- Wall of a humanoid's torso: it joins the floor to the shelf that carries shoulders and battery. Two a year, one for each side.
- Datum: the waist joint's centre; y backward, z up. The neighbours' edges end in one upright plane.
- M4 threads in floor (y -36 and 28, z 57), web (y -24, z 71 and 135) and shelf (y -34, 20 and 104, z 201); an M3 thread in the deck (y 28, z 146).
- Outside it carries an arm bumper, on M4 at y 56 and 74, z 178, and a stop button's panel, on M3 at y 91 and 113, z 164. The button's 20 mm nut, at y 102, z 181, must pass inward.
- Limb cables leave the torso between y -25 and 25, z 160 and 185.
- Loads: 54 N m from the shoulder drive, in the wall's plane; 300 N of pull when the robot is hoisted.
- Indoors.

Every neighbour ends in one plane, so the wall is a flat plate: 6 mm 6061, laser-cut, drilled, tapped and anodised. It is L-shaped, narrow at the waist and running back to y 120 along the battery shelf. All holes go straight through and nothing is countersunk, so one piece serves both sides.

Three openings are cut. One of 58 x 32 mm passes the limb cables. One of 24 x 23 mm clears the button's nut. The third, 38 x 64 mm, saves weight at the waist, where it leaves a strip 32 mm wide in front and one 12 mm wide behind. Their middles are 60 mm apart, so 54 N m puts 0.9 kN into each: 0.9 kN / (12 x 6 mm²) = 12.5 MPa in the narrow one. The hoist's pull adds little.

Bumper and panel screw into threads in the plate, so nobody has to hold nuts inside the torso.

The model, in build123d:

```python
"""Torso side."""

from dataclasses import dataclass
from build123d import *

X = Vector(1, 0, 0)
LEFT, RIGHT = 1, -1
SIDES = {LEFT: "left", RIGHT: "right"}
PITCH = {3: 0.5, 4: 0.7, 5: 0.8, 6: 1}
CLEARANCE = {3: 3.4, 4: 4.5, 5: 5.5, 6: 6.6}
COUNTERBORE = {3: 6.5, 4: 8, 5: 10, 6: 11}
BELOW = (Align.CENTER, Align.CENTER, Align.MAX)


def seat(origin, z_dir, x_dir=None):
    """A frame on a face."""
    return Location(Plane(origin=origin, z_dir=z_dir, x_dir=x_dir))


def row(points, z_dir):
    return [seat(p, z_dir) for p in points]


def circle(diameter, count, start=0, z=0, flip=False):
    """Frames on a bolt circle; flipped, their heads are at -z."""
    return [Rot(0, 0, start + 360 * k / count) * Pos(diameter / 2, 0, z) * Rot(180 * flip, 0, 0) for k in range(count)]


def raised(places, by):
    return [p * Pos(0, 0, by) for p in places]


def drill(places, diameter, depth):
    with Locations(*places):
        Cylinder(diameter / 2, depth, align=BELOW, mode=Mode.SUBTRACT)


def tap(places, m, depth=None, through=False):
    """Tapped holes below the frames; a blind one has its core drilled two pitches further."""
    depth = depth or 2 * m + 2
    drill(places, m, depth)
    if not through:
        drill(places, m - PITCH[m], depth + 2 * PITCH[m])


def clear(places, m, grip, sunk=0):
    """Clearance holes through the grip above the frames."""
    drill(raised(places, grip), CLEARANCE[m], grip)
    if sunk:
        drill(raised(places, grip + sunk), COUNTERBORE[m], sunk)


def outline(plane, corners):
    """A sketch through (u, v) or (u, v, radius) corners."""
    with BuildSketch(plane) as sketch:
        with BuildLine():
            Polyline([c[:2] for c in corners], close=True)
        make_face()
        for u, v, *radius in corners:
            if radius:
                fillet(sketch.vertices().sort_by_distance((u, v, 0))[0], radius[0])
    return sketch.sketch


def window(plane, u0, u1, v0, v1, radius=5.5):
    return outline(plane, [(u0, v0, radius), (u1, v0, radius), (u1, v1, radius), (u0, v1, radius)])


def side_on(x):
    """The plane at x, with u along y and v along z; it extrudes to the left."""
    return Plane.YZ.offset(x)


FACE_GAP = 2  # the hub stands so far out of its housing
HUB_SCREWS = 8
RING_FACE = 7  # a shoulder covers so much of a crossed roller ring's diameter
FLANGE_GAP = 0.2
FRONT_FLANGE_LAP, FLANGE_SINK = 1.5, (5.9, 3.1)  # at the front, its joint lies so far beside the ring's face, and its screws are sunk
REAR_FLANGE_STEP = 10
REAR_FLANGE_T = 5
WASHER = 2
SPLINE_SCREWS = 12
BEARING_LIP = 21.5
LIP_T = 1.5
CAN_WALL = 6
ENCODER_MAGNET = 2
RING_MAGNET = (13, 20, 3)
RECESS_DEPTH = 4
BOARD_T = 1.6
BOARD_GAP = 4
COVER_T = 1.5


@dataclass(frozen=True)
class Drive:
    name: str
    od: float
    nose: float  # pilot at the output end, back to the mounting face
    can: float
    mount_face: float
    mount_pcd: float
    mount_m: int
    mount_n: int
    tie_pcd: float
    tie_n: int
    hub: float
    hub_length: float
    hub_pilot: float
    hub_pcd: float
    hub_m: int
    hub_thread: float  # its depth
    seal: float
    seal_width: float
    roller: tuple  # bore, outside, rollers' circle
    size: int  # of the reducer, in tenths of an inch
    ratio: int
    spline: tuple  # outside, width, bolt circle, screw
    cup: tuple  # length, boss, bore, bolt circle, screws, screw
    wave: tuple  # hub height, hub, bore, set screw
    motor: tuple  # outside, stack, length over the windings, air gap diameter, rotor bore, rim
    rated: float
    peak: float
    speed: float
    roller_width: float = 10
    ring_washer: float = WASHER
    flange_pcd: float = 62
    flange_n: int = 8
    face: float = FACE_GAP  # of the fixed part
    flange_lap: float = -FRONT_FLANGE_LAP

    teeth = property(lambda d: 2.54 * d.size)
    hollow = property(lambda d: round(d.teeth) + 1)  # the wave generator passes it
    z_roller = property(lambda d: d.hub_length + d.roller_width)
    z_flange = property(lambda d: d.z_roller + REAR_FLANGE_STEP if d.by_nose else d.hub_length + d.flange_lap)  # where its screws enter the housing
    flange_grip = property(lambda d: FLANGE_GAP + REAR_FLANGE_T if d.by_nose else d.z_flange - d.face - FLANGE_SINK[1])
    flange_places = property(lambda d: circle(d.flange_pcd, d.flange_n, 0, d.z_flange, flip=not d.by_nose))
    lip = property(lambda d: d.roller[1] - RING_FACE)
    z_seal = property(lambda d: FACE_GAP + d.seal_width + 0.5)
    z_cup = property(lambda d: d.z_roller + d.ring_washer)
    z_boss = property(lambda d: d.z_cup + round(0.084 * d.teeth, 1))
    z_spline = property(lambda d: d.z_cup + d.cup[0])
    z_split = property(lambda d: d.z_spline + d.spline[1] - 3)
    z_mid = property(lambda d: d.z_spline + d.spline[1])
    z_set = property(lambda d: d.z_mid + d.wave[0] / 2)
    z_wave = property(lambda d: d.z_mid + d.wave[0])
    z_lip = property(lambda d: d.z_wave + (0.5 if d.wave[1] > BEARING_LIP else -1))
    z_bearing = property(lambda d: d.z_lip + LIP_T)
    z_shield = property(lambda d: d.z_wave + 1.5)
    z_can = property(lambda d: d.z_wave + 3)
    z_windings = property(lambda d: d.z_can + 2.5)
    z_stack = property(lambda d: d.z_windings + (d.motor[2] - d.motor[1]) / 2)
    z_wall = property(lambda d: d.z_windings + d.motor[2] + 1)
    z_rear_bearing = property(lambda d: d.z_wall - 0.5)
    z_back = property(lambda d: d.z_wall + CAN_WALL)
    z_board = property(lambda d: d.z_back + BOARD_GAP)
    z_ring = property(lambda d: d.z_board - 0.5 - RING_MAGNET[2])
    z_recess = property(lambda d: d.z_ring + RING_MAGNET[2] / 2 - RECESS_DEPTH)
    z_magnet = property(lambda d: d.z_board - 2.1 - ENCODER_MAGNET)
    z_cover = property(lambda d: d.z_board + BOARD_T + BOARD_GAP)
    length = property(lambda d: d.z_cover + COVER_T)
    coil_bore = property(lambda d: d.motor[3] + 2.6)
    by_nose = property(lambda d: d.nose < d.od)
    z_ties = property(lambda d: d.z_back if d.by_nose else d.mount_face)
    hub_places = property(lambda d: circle(d.hub_pcd, HUB_SCREWS, 180 / HUB_SCREWS, flip=True))
    dowel_place = property(lambda d: circle(d.hub_pcd, 1, flip=True))
    mount_places = property(lambda d: circle(d.mount_pcd, d.mount_n, 180 / d.mount_n, d.mount_face, flip=d.by_nose))

    def ties(self, z):
        return circle(self.tie_pcd, self.tie_n, 0, z)

    def spline_places(self, z):
        return circle(self.spline[2], SPLINE_SCREWS, 0, z, flip=True)

    def cup_places(self, z):
        return circle(self.cup[3], self.cup[4], 0, z)


SMALL = Drive("Small", od=70, nose=70, can=55, mount_face=62, mount_pcd=65, mount_m=3, mount_n=6, tie_pcd=65, tie_n=3,
              hub=42, hub_length=10, hub_pilot=20, hub_pcd=33, hub_m=4, hub_thread=7, seal=52, seal_width=4, roller=(30, 55, 42.1),
              size=17, ratio=100, spline=(60, 6.5, 54, 3), cup=(21.4, 27.2, 10, 19, 6, 5), wave=(4.6, 18.8, 8, 3),
              motor=(50, 14, 22, 35, 26, 1.6), rated=24, peak=54, speed=225)
CRANK_FACE = 42
WEB_T, WEB_Y = 8, CRANK_FACE - SMALL.mount_face  # the plate that holds the two drives, and its back face
TORSO_HALF, SIDE_T = 87, 6  # inside the side plates
TORSO_FRONT, TORSO_WAIST_BACK, TORSO_BACK = -44, 38, 120
BASE_Z = 52
BASE_T = 10
DECK_Z = 143
DECK_T = 6
SHELF_Z = 197
SHELF_T = 8
REAR_Z = 158
WEB_MID = WEB_Y - WEB_T / 2
BASE_SIDE_SCREWS = {s: row([(s * TORSO_HALF, y, BASE_Z + BASE_T / 2) for y in (-36, 28)], s * X) for s in SIDES}
WEB_SIDE_SCREWS = {s: row([(s * TORSO_HALF, WEB_MID, z) for z in (71, 135)], s * X) for s in SIDES}
SHELF_SIDE_SCREWS = {s: row([(s * TORSO_HALF, y, SHELF_Z + SHELF_T / 2) for y in (-34, 20, 104)], s * X) for s in SIDES}
DECK_SIDE_SCREWS = {s: row([(s * TORSO_HALF, 28, DECK_Z + DECK_T / 2)], s * X) for s in SIDES}
BUMPER_SCREWS = {s: row([(s * (TORSO_HALF + SIDE_T), y, 178) for y in (56, 74)], s * X) for s in SIDES}
STOP_Y = 102
STOP_Z = 181
STOP_SCREWS = {s: row([(s * (TORSO_HALF + SIDE_T), y, STOP_Z - 17) for y in (STOP_Y - 11, STOP_Y + 11)], s * X) for s in SIDES}

with BuildPart() as plate:
    face, top = side_on(TORSO_HALF), SHELF_Z + SHELF_T + 2
    extrude(outline(face, [(TORSO_FRONT, BASE_Z - 2, 3), (TORSO_WAIST_BACK, BASE_Z - 2, 3), (TORSO_WAIST_BACK, REAR_Z, 10), (TORSO_BACK, REAR_Z, 10), (TORSO_BACK, top, 3), (TORSO_FRONT, top, 3)]), SIDE_T)
    for opening in ((-12, 26, 70, 134), (-32, 26, 158, 190), (STOP_Y - 12, STOP_Y + 12, STOP_Z - 11, STOP_Z + 12)):
        extrude(window(face, *opening, 8), SIDE_T, mode=Mode.SUBTRACT)
    clear([*BASE_SIDE_SCREWS[LEFT], *WEB_SIDE_SCREWS[LEFT], *SHELF_SIDE_SCREWS[LEFT]], 4, SIDE_T)
    clear(DECK_SIDE_SCREWS[LEFT], 3, SIDE_T)
    tap(BUMPER_SCREWS[LEFT], 4, SIDE_T, through=True)
    tap(STOP_SCREWS[LEFT], 3, SIDE_T, through=True)

result = plate.part
```
